The power and signal cables and the air hose of a palletizing robot enter through one plate, which closes a 320 × 146 mm opening in the end wall of its iron cable box. Positions are from the opening's centre, x to the right and y up, seen from outside. The wall has M6 threads at x = −173, 0 and 173, y = ±86. Two connector housings sit at x = −70, y = ±34; each needs a 112 × 35 mm cut-out and four M4 screws on 130 × 32 mm. An air fitting, M16×1, sits at (125, −50) and a signal socket, M16×1.5, at (65, −50). Behind the plate a small circuit board hangs on four M3 spacers, 80 × 54 mm apart about (85, 20). Plugs are pushed and pulled by hand, in dust, and a gasket lies under the plate. The maker builds 300 robots a year.

Everything here is a flat pattern of openings, so the plate is laser-cut from S235 and painted. The threads are drilled and tapped afterwards in a jig.

Paint and gasket part the plate from the earthed box, and it carries the robot's 400 V connector: on six plain screws over paint it would have no sure earth path. Two opposite corner screws, at (−173, 86) and (173, −86), therefore earth it. A 14 mm circle round their holes is masked from paint on the outer face, and they go in dry, each on an 11 mm serrated washer that bites into the bare steel. The box's designer is asked to keep paint out of their two threads. If one screw works loose, the other still earths the plate.

Thickness is the main choice. At 6 mm the plate itself holds every connector: M4 gets eight turns, M16×1 six and M16×1.5 four. No loose nuts are needed inside the box, where nobody can reach once the plate is on. The same thickness keeps the plate stiff between its screws when a plug is pushed home.

The outline is 372 × 196 mm with 8 mm corners. It overlaps the opening by 26 mm at the sides and 25 mm above and below, which gives the gasket a land on both sides of the six 6.6 mm screw holes. Between the two large cut-outs 33 mm of metal remains.

The model, in build123d:

```python
"""Connector plate."""

import math
from typing import NamedTuple
from build123d import *

def grid(xs, ys, z):
    return [(x, y, z) for x in xs for y in ys]


UP = (0, 0, 1)
DOWN = (0, 0, -1)
PITCH = {3: 0.5, 4: 0.7, 5: 0.8, 6: 1, 8: 1.25, 10: 1.5, 12: 1.75, 16: 2, 20: 2.5, 24: 3}  # ISO 261
CLEARANCE = {3: 3.4, 4: 4.5, 5: 5.5, 6: 6.6, 8: 9, 10: 11, 12: 13.5, 16: 17.5, 20: 22}  # ISO 273
COUNTERBORE = {6: 11, 8: 15, 10: 18, 12: 20, 16: 26, 20: 33}  # DIN 974
LEAD_IN = 0.8


class Holes(NamedTuple):
    """Like holes: their mouths, the way out of the metal, and how they are cut."""

    kind: str
    at: list
    out: tuple
    d: float
    depth: float
    through: bool = False
    sink: tuple = ()
    pitch: float = 0

    def moved(self, place):
        out = (place * Pos(self.out)).position - place.position
        return self._replace(at=[tuple((place * Pos(p)).position) for p in self.at], out=tuple(out))

    def places(self, lift=0):
        return [Location(Plane(Vector(p) + Vector(self.out) * lift, z_dir=self.out)) for p in self.at]

    def seats(self):
        """Where the heads of screws bear."""
        return self.places(-self.sink[1] if self.sink else 0)

    def threads(self):
        return [{"male": False, "d": self.d, "pitch": self.pitch, "from": p, "to": Vector(p) - Vector(self.out) * self.depth} for p in self.at]


def tapped(at, out, d, depth, through=False, pitch=0):
    return Holes("tap", at, out, d, depth, through, pitch=pitch or PITCH[d])


def drilled(at, out, d, depth, sink=()):
    return Holes("drill", at, out, d, depth, True, sink)


def passing(at, out, screw, depth, sunk=0):
    return drilled(at, out, CLEARANCE[screw], depth, (COUNTERBORE[screw], sunk) if sunk else ())


PANEL = (372, 196)
PANEL_THICK = 6
PANEL_HOLES = passing(grid((-173, 0, 173), (-86, 86), PANEL_THICK), UP, 6, PANEL_THICK)  # those at (-173, 86) and (173, -86) earth the plate: no paint on a 14 circle round them, outside
SOCKETS, SOCKET_CUTOUT, SOCKET_SCREWS = [(-70, 34), (-70, -34)], (112, 35), (130, 32)  # size 24 B bulkhead housings
PANEL_TAPS = tapped([(x + i * SOCKET_SCREWS[0] / 2, y + j * SOCKET_SCREWS[1] / 2, PANEL_THICK) for x, y in SOCKETS for i in (-1, 1) for j in (-1, 1)], UP, 4, PANEL_THICK, True)
AIR_PORT = tapped([(125, -50, PANEL_THICK)], UP, 16, PANEL_THICK, True, 1)
USER_PORT = tapped([(65, -50, PANEL_THICK)], UP, 16, PANEL_THICK, True, 1.5)
BOARD = (90, 64, 1.6)
BOARD_AT = (85, 20)
BOARD_HOLES = drilled(grid((-40, 40), (-27, 27), BOARD[2]), UP, 3.2, BOARD[2])
PANEL_BOARD_TAPS = tapped([(x + BOARD_AT[0], y + BOARD_AT[1], 0) for x, y, _ in BOARD_HOLES.at], DOWN, 3, PANEL_THICK, True)


def outline(corners):
    """A sketch through corners (x, y), or (x, y, radius) where they are round."""
    with BuildSketch() as sketch:
        Polygon(*[corner[:2] for corner in corners], align=None)
        for x, y, *radius in corners:
            if radius:
                fillet(sketch.vertices().sort_by_distance((x, y, 0))[0], radius[0])
    return sketch.sketch


def turned(profile):
    """A round body about z from corners (radius, z)."""
    with BuildPart() as part:
        revolve(Plane.XZ * outline(profile), Axis.Z)
    return part.part


def hole_shape(holes):
    r, end = holes.d / 2, -holes.depth - holes.through
    wall = [(r, 1), (r, end)]
    if holes.sink:
        wall[:1] = [(holes.sink[0] / 2, 1), (holes.sink[0] / 2, -holes.sink[1]), (r, -holes.sink[1])]
    if holes.kind == "fit":
        wall[:1] = [(r + LEAD_IN, 1), (r + LEAD_IN, 0), (r, -LEAD_IN)]
    if not holes.through and (holes.pitch or holes.d <= 24):
        core, further = r - (holes.pitch or 0.3 * (holes.kind == "fit")) / 2, 2 * holes.pitch or 0.5
        wall += [(core, end), (core, end - further)][core == r:]
        end -= further + core * math.tan(math.radians(31 if holes.kind == "drill" else 20)) * (holes.d <= 24)
    return turned([(0, 1), *wall, (0, end)])


def cut(*patterns):
    """Cuts hole patterns into the piece that is being built."""
    for holes in patterns:
        shape = hole_shape(holes)
        add([place * shape for place in holes.places()], mode=Mode.SUBTRACT)


with BuildPart() as plate:
    with BuildSketch():
        RectangleRounded(*PANEL, 8)
        with Locations(*SOCKETS):
            RectangleRounded(*SOCKET_CUTOUT, 3, mode=Mode.SUBTRACT)
    extrude(amount=PANEL_THICK)
    cut(PANEL_HOLES, PANEL_TAPS, PANEL_BOARD_TAPS, AIR_PORT, USER_PORT)

result = plate.part
```
